Each motor pod of a drone shows a position lamp through a window in its outer wall, and this part is that window. Measure from the wall's inner face and from the pod's rim. The wall is 2.5 mm thick and has a slot open at the rim, 30.2 mm wide and 7.4 mm deep, narrowing by 2° a side. The lamp's board ends 3 mm behind the inner face. A foam gasket, squeezed from 1 to 0.6 mm, presses down on the rim from 0.7 mm inside the inner face to the wall's outer face. A hood above reaches 7 mm beyond the inner face, and the light must show past it and to both sides. The part must not be pulled out through the slot. It meets rain, sunlight and farm spray; 6,000 are needed a year.

Light, impact and a tight slot call for a clear moulding, so I use polycarbonate, in a UV-stabilised grade, since the plain one yellows and turns brittle in sunlight.

It is a cup, open toward the lamp, with walls of 1.6 mm. The sides follow the slot's 2° taper, 0.1 mm clear on each side, so the cup drops in from the rim and centres itself. Its top lies level with the rim, where the gasket bears on it and on the wall together. The gasket doesn't reach the gap at the sides and under the cup, so the lens is glued in there with a neutral-cure silicone that suits polycarbonate. This keeps the rain out, and keeps the lens from being pushed inward.

The nose stands 10 mm out from the wall's inner face, 3 mm beyond the hood, and is rounded in plan so that light leaves sideways too. Two ears, 1.7 mm thick, widen the back to 35 mm. They lie behind the wall and stop the lens from coming out forward. The back stays 1 mm clear of the board. The cavity's inside corners are rounded to 0.8 mm. Resistance to each spray chemical still has to be tested.

CAD program (build123d, mm):

```python
"""Lamp lens. A clear cup, open toward the lamp. Its ears lie behind the pod's wall, and the gasket presses on its top.
The nose points to +x. The wall's inner face is x = 36, and the pod's rim is z = -0.6."""

import math
from build123d import *

DRAFT = 0.6  # moulded walls
CAST_DRAFT = 2  # die-cast walls
CORNER_R = 1  # inside corners of mouldings, about half a wall
CLAMP_GAP = 0.6
POD_PLAN = [(38.5, 25), (-30, 25), (-42, 16)]
LENS_TIP = 46
LENS_HALF = 15
LENS_DEEP = 8
LENS_WALL = 1.6
ADD = Mode.ADD
CUT = Mode.SUBTRACT
Z = Vector(0, 0, 1)
ALONG_X = Plane.YZ  # a sketch in (y, z), drawn along x


def widen(length, angle=DRAFT):
    """How much a diameter or width changes over a length of draft."""
    return 2 * length * math.tan(math.radians(angle))


def both_sides(half):
    """An outline from its half on +x."""
    return [*half, *((-p[0], *p[1:]) for p in reversed(half))]


def both_flanks(half):
    """An outline from its half on +y."""
    return [*half, *((p[0], -p[1], *p[2:]) for p in reversed(half))]


def outline(points, inset=0):
    """A sketch through corners (x, y) or (x, y, radius)."""
    area = sum(a[0] * b[1] - b[0] * a[1] for a, b in zip(points, [*points[1:], points[0]]))
    with BuildSketch() as sketch:
        Polygon(*[p[:2] for p in (points if area > 0 else points[::-1])], align=None)
        if inset:
            offset(amount=-inset, kind=Kind.INTERSECTION)
        for p in points:
            if len(p) > 2 and p[2] > inset:
                fillet(sketch.vertices().sort_by_distance((p[0], p[1], 0))[0], p[2] - inset)
    return sketch.sketch.face()


def oblong(x0, x1, y0, y1, radius=0):
    return outline([(x0, y0, radius), (x1, y0, radius), (x1, y1, radius), (x0, y1, radius)])


def drawn(sketch, start, end, draft=0, plane=Plane.XY):
    """The solids of a sketch drawn from start to end across its plane, narrowing by the draft."""
    solids = []
    for face in [f for s in (sketch if isinstance(sketch, list) else [sketch]) for f in s.faces()]:
        face, rise = face if face.normal_at().Z > 0 else -face, Z * abs(end - start)
        solid = Solid.extrude_taper(face, rise, draft) if draft else Solid.extrude(face, rise)
        solids.append(plane.offset(start).location * (solid if end > start else solid.mirror(Plane.XY)))
    return solids


def pad(sketch, start, end, draft=0, plane=Plane.XY, mode=ADD):
    add(drawn(sketch, start, end, draft, plane), mode=mode)


def sharp_edges(shape, inside=True):
    """The edges of a shape's inside corners, or of its outside ones."""
    sides, found = {}, []
    for face in shape.faces():
        for edge in face.edges():
            sides.setdefault(edge, []).append(face)
    for edge, faces in sides.items():
        if len(faces) == 2:
            a, b = (face.normal_at(edge @ 0.5) for face in faces)
            if a.get_angle(b) > 20 and (faces[0].distance_to(edge @ 0.5 + (b - a * a.dot(b)).normalized() * 0.05) < 0.025) == inside:
                found.append(edge)
    return found


def eased(room, mouth, radius=CORNER_R):
    """The room of a pocket, rounded in every corner but at its mouth, which is a plane."""
    room = room.solid()
    return room.fillet(radius, [edge for edge in sharp_edges(room, inside=False) if abs(mouth.to_local_coords(edge @ 0.5).Z) > 0.01])


LENS_BACK = POD_PLAN[0][0] - 4.5

section = both_sides([(LENS_HALF - widen(LENS_DEEP, CAST_DRAFT) / 2, -LENS_DEEP), (LENS_HALF, -CLAMP_GAP)])
nose = lambda wall: drawn(outline(both_flanks([(LENS_TIP, 6, 20), (LENS_TIP - 2.7, LENS_HALF + 0.5, 3), (LENS_BACK - 5, LENS_HALF + 0.5)]), wall), 0, -LENS_DEEP - 1)[0]
cup = lambda wall: drawn(outline(section, wall), LENS_BACK, LENS_TIP, DRAFT, ALONG_X)[0] & nose(wall)
with BuildPart() as lens:
    add(cup(0))
    pad(oblong(-LENS_HALF - 2.5, LENS_HALF + 2.5, 1.6 - LENS_DEEP, -CLAMP_GAP - 1), LENS_BACK, LENS_BACK + 1.7, 1, ALONG_X)
    add(eased(cup(LENS_WALL), ALONG_X.offset(LENS_BACK), LENS_WALL / 2), mode=CUT)

result = lens.part
```
